Behind a climber at the top of a ladder, this part closes the space between two upright grab tubes of 34 mm diameter, whose centres stand 564 mm apart. Measured from the line through those tubes, the rungs lie 150 mm toward the machine, and at least 500 mm must stay free behind the rungs. It is welded to the tubes' outer flanks and takes a lean of about 360 N outward; three upright bars will be welded to its outside. It lives indoors in welding dust, and 40 are needed each year.

A climber's back and clothing should slide along the guard, so it is one smooth bow without corners. I bend it from a 6 x 40 mm S235 flat, standing on edge, with a half circle of 302 mm radius at mid-thickness and a straight leg of 228 mm at each end.

The radius follows from the tubes. Their outer flanks are 564 + 34 = 598 mm apart, and the bow's inner faces are 604 - 6 = 598 mm apart, so the legs lie flat on the tubes for welding. Each leg starts about level with the tube's near side and laps the tube.

The bow is 530 mm deep at mid-thickness. This leaves 150 - 17 + 530 - 3 = 660 mm behind the rungs, and ISO 14122-4 asks for 650 mm. Straight legs of 118 mm would leave only 550 mm, which is 100 mm too little. The 40 mm height gives each upright bar a weld of that length along both its edges. I ask the designer of the upright bars to set the outer two 66 degrees to either side of the middle one, so that no opening between bars and tubes is wider than 300 mm; at 60 degrees, those beside the tubes would be 329 mm wide.

CAD program (CadQuery, mm):

```python
"""Back guard.

x = 0 is at the legs' ends, 17 mm nearer the machine than the line through the tubes; x points away from the machine, z up from mid-height.
"""

import cadquery as cq

HANDRAIL = (34, 3)
STILE = (60, 30, 3)
RUNG_LENGTH = 470
LADDER_W = RUNG_LENGTH + 2 * STILE[1]
BACK_GUARD = (6, 40)
BACK_GUARD_REACH = 530  # leaves 660 mm free behind the rungs
BACK_GUARD_R = (LADDER_W + BACK_GUARD[0]) / 2 + HANDRAIL[0]

straight = BACK_GUARD_REACH - BACK_GUARD_R
outer_r = BACK_GUARD_R + BACK_GUARD[0] / 2
inner_r = BACK_GUARD_R - BACK_GUARD[0] / 2

result = (
    cq.Workplane("XY")
    .moveTo(0, -outer_r)
    .lineTo(straight, -outer_r)
    .threePointArc((straight + outer_r, 0), (straight, outer_r))
    .lineTo(0, outer_r)
    .lineTo(0, inner_r)
    .lineTo(straight, inner_r)
    .threePointArc((straight + inner_r, 0), (straight, -inner_r))
    .lineTo(0, -inner_r)
    .close()
    .extrude(BACK_GUARD[1] / 2, both=True)
)
```
